This rotor takes at least 10 mL of biscuits, each up to 20 mm, from a hopper above, under a flexible reed whose tip is 28.5 mm from its axis, to a chute below; on the other side, where the empty pocket rises, a fixed wall follows it for 100° at 28.4 mm from its axis. With the driving flange as datum and the portion facing +y, the flange offers a centring spigot of 25.05 mm radius and bosses 6 mm high for 2.2 mm screws at (±10, −13), and carries a wire stirrer at x 21 that stands 9.0 mm high; a second stirrer, with a 4.9 mm coil bore and a tail of 0.6 mm wire that reaches 4.1 mm back from its foot at (−16, −2.75), belongs on the rotor at x −21, 23.5 mm forward, and both must fold away either way. A flat wall lies 34.5 mm forward, with a 12.3 mm bore 10 mm long whose mouth opens to 13.3 mm; the rotor turns dry at 20 rpm, anticlockwise seen from the front, with up to 0.3 N m and 8.3 N toward that wall, and 30,000 food-grade pieces are needed a year.

It runs dry against a plastic bore, so I use acetal, injection moulded along the axis. A radius of 27 mm leaves 1.4 mm to the fixed wall.

The pocket has a round bottom of 13 mm radius and sides flared by 40°, and holds 12 mL. Its mouth spans 72°, less than the wall's 100°, so biscuits never find a way past.

The body is cored to 1.8 mm walls. Its inside fits the spigot, and two deep wells let the screws reach the flange's bosses. Each stirrer has a niche flared by 55° to both sides, so its leg can fold away. The front one also has a 4.4 mm post for its coil.

The journal is 12 mm across. Round it a 15 mm collar, 0.7 high, leaves 0.3 mm end play and takes the thrust at a mean pressure of 8.3 / 38 = 0.22 MPa. Five low ridges lie ahead of the pocket.

The model, in build123d:

```python
"""Drum."""

import math
from functools import cache
from build123d import *

DRUM_R, DRUM_L, DRUM_WALL = 27, 33.5, 1.8
POCKET_AT, POCKET_R, POCKET_FLARE = 23, 13, 40  # 12 mL, and 72 degrees from lip to lip
RELIEF_R, RELIEF, RIDGE_ANGLES, RIDGE_L = 30, 1.2, (156, 168, 180, 192, 204), 17  # the ridged stretch
JOURNAL_D, JOURNAL_L, COLLAR_D, COLLAR_H = 12, 11, 15, 0.7
FRONT_POST, REAR_POST = (180, 23.5), (0, 2)  # angle and foot of the agitators' posts, on the drum and on the driving flange (the cam)
NICHE_R, NICHE_FLARE, NICHE_ROOF = 6.5, 55, 9.7
POST_AT, POST_D, POST_H, POST_FOOT = 21, 4.4, 4.7, 4
DRUM_SCREWS, CAM_BOSS_H = [(-10, -13), (10, -13)], 6
COIL_R = 2.75
WIRE_BEND = 1.3
TAIL_L = 3.7
BIG, SMALL = 2.9, 2.2  # screws for plastics
PILOT = {BIG: 2.3, SMALL: 1.75}
CLEAR = {BIG: 3.2, SMALL: 2.5}


def tan(angle):
    return math.tan(math.radians(angle))


def polar(radius, angles, about=(0, 0)):
    return [(about[0] + radius * math.cos(math.radians(a)), about[1] + radius * math.sin(math.radians(a))) for a in angles]


def discs(spots, diameter):
    with BuildSketch() as outline:
        with Locations(*spots):
            Circle(diameter / 2)
    return outline.sketch


def figure(points, radius=0):
    with BuildSketch() as outline:
        with BuildLine():
            Polyline(*points, close=True)
        make_face()
        if radius:
            fillet(outline.vertices(), radius)
    return outline.sketch


def grown(sketch, amount):
    with BuildSketch() as outline:
        for face in sketch.faces():
            add(Face(face.outer_wire().offset_2d(amount, kind=Kind.INTERSECTION)) if amount else face)
    return outline.sketch


def drafted(sketch, start, end, draft=1):
    """The sketch at depth start, extruded to depth end. It narrows on the way by the draft, or widens by a negative one."""
    if draft < 0:
        return drafted(grown(sketch, abs(end - start) * tan(-draft)), end, start, -draft)
    with BuildPart() as prism:
        extrude(sketch, abs(end - start), dir=(0, 0, 1), taper=draft)
        if end < start:
            mirror(about=Plane.XY, mode=Mode.REPLACE)
    return prism.part.moved(Pos(0, 0, start))


def pilots(spots, screw, start, end):
    """Holes in which screws cut their thread, with a lead-in at start."""
    with BuildPart() as holes:
        add(drafted(discs(spots, PILOT[screw]), start, end, 0.6))
        add(drafted(discs(spots, PILOT[screw] + 0.6), start, start + math.copysign(0.4, end - start), 45))
    return holes.part


def scoop(angle, centre, radius, flare):
    """A round-bottomed V that opens outward at that angle."""
    apex, far = centre - radius / math.sin(math.radians(flare)), 2 * DRUM_R
    with BuildSketch() as outline:
        Polygon((apex, 0), (far, (apex - far) * tan(flare)), (far, (far - apex) * tan(flare)), align=None)
        fillet(outline.vertices().sort_by(Axis.X)[0], radius)
    return outline.sketch.rotate(Axis.Z, angle)


def niche(post, grow=0):
    """Round an agitator's post, flared so that its leg can fold away either way."""
    return scoop(post[0], POST_AT, NICHE_R + grow, NICHE_FLARE)


def drum_blank(inset):
    with BuildPart() as blank:
        add(drafted(discs([(0, 0)], 2 * (DRUM_R - inset)), 0, DRUM_L - inset, 0.6))
        add(drafted(discs([(RELIEF_R - DRUM_R + RELIEF, 0)], 2 * (RELIEF_R - inset)), 0, DRUM_L - inset, 0.6), mode=Mode.INTERSECT)
    return blank.part


def drum_form(inset):
    """The drum with its pocket, its front niche and its screw wells, less inset all round."""
    with BuildPart() as form:
        add(drum_blank(inset))
        add(drafted(scoop(90, POCKET_AT, POCKET_R + inset, POCKET_FLARE), 0, DRUM_L, -0.6), mode=Mode.SUBTRACT)
        add(drafted(niche(FRONT_POST, inset), FRONT_POST[1] - inset, DRUM_L, -1), mode=Mode.SUBTRACT)
        add(drafted(discs(DRUM_SCREWS, 4.8 + 2 * inset), CAM_BOSS_H + DRUM_WALL - inset, DRUM_L, -0.6), mode=Mode.SUBTRACT)
    return form.part


def drum_hollow(inset):
    """What the drum's walls leave free, up to the walls round the rear niche."""
    return drum_form(inset) - drafted(niche(REAR_POST, inset), 0, DRUM_L, -0.6)


def rear_niche():
    with BuildPart() as room:
        add(drafted(niche(REAR_POST), 0, NICHE_ROOF))
        add(drum_blank(-0.5), mode=Mode.INTERSECT)
    return room.part


def post_holes(post):
    """The pilot in an agitator's post, and the hole that takes its tail."""
    angle, foot = post
    with BuildPart() as holes:
        add(pilots([(POST_AT, 0)], SMALL, foot + POST_H, foot - POST_FOOT + 1.2))
        add(drafted(discs([(POST_AT - TAIL_L - WIRE_BEND, COIL_R)], 1), foot + 0.1, foot - POST_FOOT - 1, 0))
    return holes.part.rotate(Axis.Z, angle)


@cache
def make_drum():
    end, (turn, foot) = DRUM_L + JOURNAL_L, FRONT_POST
    with BuildSketch() as well:  # cores the drum over the rear niche
        add(niche(REAR_POST))
        Circle(DRUM_R - DRUM_WALL - 0.5, mode=Mode.INTERSECT)
        fillet([well.vertices().sort_by(Axis.Y)[k] for k in (0, -1)], 1)
    with BuildPart() as drum:
        add(drum_form(0))
        add(drafted(well.sketch, NICHE_ROOF + DRUM_WALL, DRUM_L, -0.6), mode=Mode.SUBTRACT)
        for angle in RIDGE_ANGLES:
            ridge = polar(DRUM_R, (angle - 1.2, angle + 1.2)) + polar(DRUM_R - RELIEF - 1, (angle + 5, angle - 5))
            add(drafted(figure(ridge), 0, RIDGE_L, 0.7))
        with BuildSketch(Plane.XZ):  # thrust collar and journal
            root, tip, face = JOURNAL_D / 2, JOURNAL_D / 2 - JOURNAL_L * tan(0.5), DRUM_L + COLLAR_H
            add(figure([(0, DRUM_L - 1), (COLLAR_D / 2, DRUM_L - 1), (COLLAR_D / 2, face), (root, face), (tip, end - 0.6), (tip - 0.6, end), (0, end)]))
        revolve(axis=Axis.Z)
        add([drum_hollow(DRUM_WALL), rear_niche(), drafted(discs([(0, 0)], JOURNAL_D - 2 * DRUM_WALL), DRUM_L - DRUM_WALL, end - DRUM_WALL)], mode=Mode.SUBTRACT)
        add(drafted(discs(polar(POST_AT, [turn]), POST_D), foot, foot + POST_H))
        add(drafted(discs(polar(POST_AT, [turn]) + polar(POST_AT + 1.5, [turn]), POST_D), foot - DRUM_WALL, foot - POST_FOOT))
        add([post_holes(FRONT_POST), drafted(discs(DRUM_SCREWS, CLEAR[SMALL]), 0, DRUM_L, 0)], mode=Mode.SUBTRACT)
    return drum.part


result = make_drum()
```
